Job: join the tops of two posts at one end of a tote stand, and carry the frame on which the tote sits. Datum: the stand's middle, z = 0 at the posts' tops.

- Posts: steel tubes, 30 mm along x and 40 mm along y, centred at x = 272, y = ±57, to be welded on from below. Up to two 4 mm leads with M8 plugs come up in each.
- Frame: a steel channel, open downward, 157 mm wide inside. The underside of its top lies at z = 61, and its sides hang down to z = 0.
- An end cover closes the channel, its inner face at x = 293. M5 screws pass the cover at y = ±66, z = 32.
- M5 screws also pass the channel's sides at x = 226, z = 27.

Nobody can reach inside to hold a nut. The tote weighs 52.5 kg, so each end takes 260 N. Two per robot, 120 a year.

Everything fastens from outside, so the bracket must bring its own threads to four places. One 3 mm S235 blank, laser-cut and folded, reaches them all; clinch nuts go in afterwards, in drilled 6.4 mm holes.

A flat plate lies on both posts and is welded to them. Two wings, 45 mm high, turn up beside the channel's walls for the side screws. The bracket is 156 mm wide over the wings, which leaves 0.5 mm of play a side; the screws pull the wings out against the channel.

At the end, two tabs, 20 mm wide, stand 61 mm high. They take the cover's screws, and the frame's top rests on their ends. With 130 N on 60 mm² each, the direct stress is about 2 MPa. Bending at their feet counts for more: the tabs' middle, at x = 291.5, lies 4.5 mm outside the posts' faces, and 130 N × 4.5 mm on a section modulus of 20 × 3² / 6 = 30 mm³ gives about 20 MPa. S235 yields at 235 MPa.

Reliefs part the wings' bends from the rest of the plate. Over each post a 20 mm hole passes the leads with their plugs and takes a grommet.

The part in CadQuery (millimetres):

```python
"""Head bracket. Welded on a pair of posts; two tabs carry the top frame. Its side screws spring the two wings shut on it, with 0.6 of their 5 kN."""

import math
import cadquery as cq

SIDES = (-1, 1)
SKIN = 2
DECK_TOP = 360
POST = (272, 49)
LEAN = 1.3
HEAD_Z, HEAD_T, HEAD_X0, HEAD_WING_L, HEAD_WING_H, HEAD_TAB_W = 714, 3, 208, 40, 45, 20
POST_H = HEAD_Z - DECK_TOP
POST_TOP_Y = POST[1] + POST_H * math.tan(math.radians(LEAN))
HEAD_WAY, HEAD_WAY_D = (POST[0] - 1, POST_TOP_Y), 20
TOP_L = 590
TOP_W = 168
TOP_Z = 778
TOP_T = 3
NEST = 0.5
TOP_FRAME_Y = TOP_W / 2 - SKIN - NEST
HEAD_Y = TOP_FRAME_Y - TOP_T - NEST
BUTTON_Z = 746
FACE_SCREW_Y = 66
SIDE_SCREW = (226, 741)
CLINCH = {4: (5.4, 7.9), 5: (6.4, 8.7)}  # self-clinching nuts: hole, body


def block(x0, x1, width, z0, z1, y=0):
    """A block from x0 to x1 and z0 to z1, centred on y."""
    return cq.Workplane("XY", origin=(x0, y, z0)).box(x1 - x0, width, z1 - z0, centered=(False, True, False))


half, face, tab_h = HEAD_Y, TOP_L / 2 - SKIN, TOP_Z - TOP_T - HEAD_Z
wing_end = HEAD_X0 + HEAD_WING_L

# the two wings and the floor between them, bent with an inner radius of HEAD_T
wings = (
    block(HEAD_X0, wing_end, 2 * half, 0, HEAD_WING_H)
    .edges("|X and <Z").fillet(2 * HEAD_T)
    .cut(block(HEAD_X0, wing_end, 2 * (half - HEAD_T), HEAD_T, HEAD_WING_H).edges("|X and <Z").fillet(HEAD_T))
)
part = (
    wings
    .union(block(wing_end, wing_end + 4, 2 * (half - 8), 0, HEAD_T))  # between the bend reliefs
    .union(block(wing_end + 4, face - 2 * HEAD_T, 2 * (half - 0.5), 0, HEAD_T))
)

for side in SIDES:
    y = side * (FACE_SCREW_Y - 1)
    tab = (
        block(face - 20, face, HEAD_TAB_W, 0, tab_h, y)
        .edges("|Y and >X and <Z").fillet(2 * HEAD_T)
        .cut(block(face - 20, face - HEAD_T, HEAD_TAB_W, HEAD_T, tab_h, y).edges("|Y and >X and <Z").fillet(HEAD_T))
    )
    part = part.union(tab)

face_screws = (
    cq.Workplane("YZ", origin=(face - HEAD_T, 0, BUTTON_Z - HEAD_Z))
    .pushPoints([(side * FACE_SCREW_Y, 0) for side in SIDES])
    .circle(CLINCH[5][0] / 2)
    .extrude(HEAD_T)
)
side_screws = (
    cq.Workplane("XZ", origin=(SIDE_SCREW[0], 0, SIDE_SCREW[1] - HEAD_Z))
    .circle(CLINCH[5][0] / 2)
    .extrude(half, both=True)
)
ways = (
    cq.Workplane("XY")
    .pushPoints([(HEAD_WAY[0], side * HEAD_WAY[1]) for side in SIDES])
    .circle(HEAD_WAY_D / 2)
    .extrude(HEAD_T)
)

result = part.cut(face_screws).cut(side_screws).cut(ways)
```
